Each forked link of a small humanoid robot is driven on one side and needs a free pivot on the other: this part, fixed to the link's nylon blade, turning in a ball bearing of the joint's cover. Measured inward from the blade's outer face, the blade is 4.5 mm thick with a 15.2 hole and an eye of 16 mm radius, its outer edge rounded by 1.5 on all links but the forearms, and the bearing, 15 × 21 × 4, lies from 6 to 10. The pivot must go in from outside once the fork is already round the joint, carries up to 580 N across its axis, and is needed 200 times a year.

Because it enters last and from outside, the hub is a stub with a flange at its outer end. At 200 a year it is turned from 7075 bar.

The stub is 14.98 mm, a sliding fit in the bearing, and 10 long, so it ends level with the bearing's far side. It is bored 10 to save weight. With 580 N at 8 mm from the flange, bending is 4,640 N mm / 264 mm³ = 18 MPa, so the thin wall is ample.

Nylon sets the fastening: the flange is 31 mm across, nearly the whole eye, and six 2.2 mm thread-forming screws on a 24 circle spread the load. Where the eye's edge is rounded, its flat is 29 across, and the flange's outer 1 mm stands up to 0.4 mm clear of the nylon; the screws all lie within the flat. They are countersunk into a flange of only 1.5 mm, so hardly anything stands out beside the link.

CAD program (OpenSCAD, mm):

```openscad
// Idler hub. z = 0 on the blade's face; the stub points to +z.

$fn = 96;
eps = 0.01;

OUT_CIRCLE = 24;
OUT_ANGLES = [30:60:330];
DOME_FLOOR = -21;
BLADE_OUT = -31;
IDLER_BEARING = [15, 21, 4];  // 6702
IDLER_D = 31;
IDLER_T = 1.5;
IDLER_BORE = 10;
CLEAR = 2.4;
SINK = 4.4;  // for countersunk heads

module idler_hub_profile() {
    stub = IDLER_BEARING[0] / 2 - 0.01;
    end = DOME_FLOOR - BLADE_OUT;
    polygon([
        [IDLER_BORE / 2, -IDLER_T],
        [IDLER_D / 2 - 0.5, -IDLER_T],
        [IDLER_D / 2, 0.5 - IDLER_T],
        [IDLER_D / 2, 0],
        [stub, 0],
        [stub, end - 0.5],
        [stub - 0.5, end],
        [IDLER_BORE / 2, end]
    ]);
}

// A screw hole up from z = 0, with its countersink at the bottom.
module countersunk(depth) {
    translate([0, 0, -eps]) {
        cylinder(d = CLEAR, h = depth + 2 * eps);
        cylinder(r1 = SINK / 2 + eps, r2 = 1, h = SINK / 2 - 1 + eps);
    }
}

difference() {
    rotate_extrude() idler_hub_profile();
    for (a = OUT_ANGLES)
        rotate([0, 0, a])
            translate([OUT_CIRCLE / 2, 0, -IDLER_T])
                countersunk(IDLER_T);
}
```
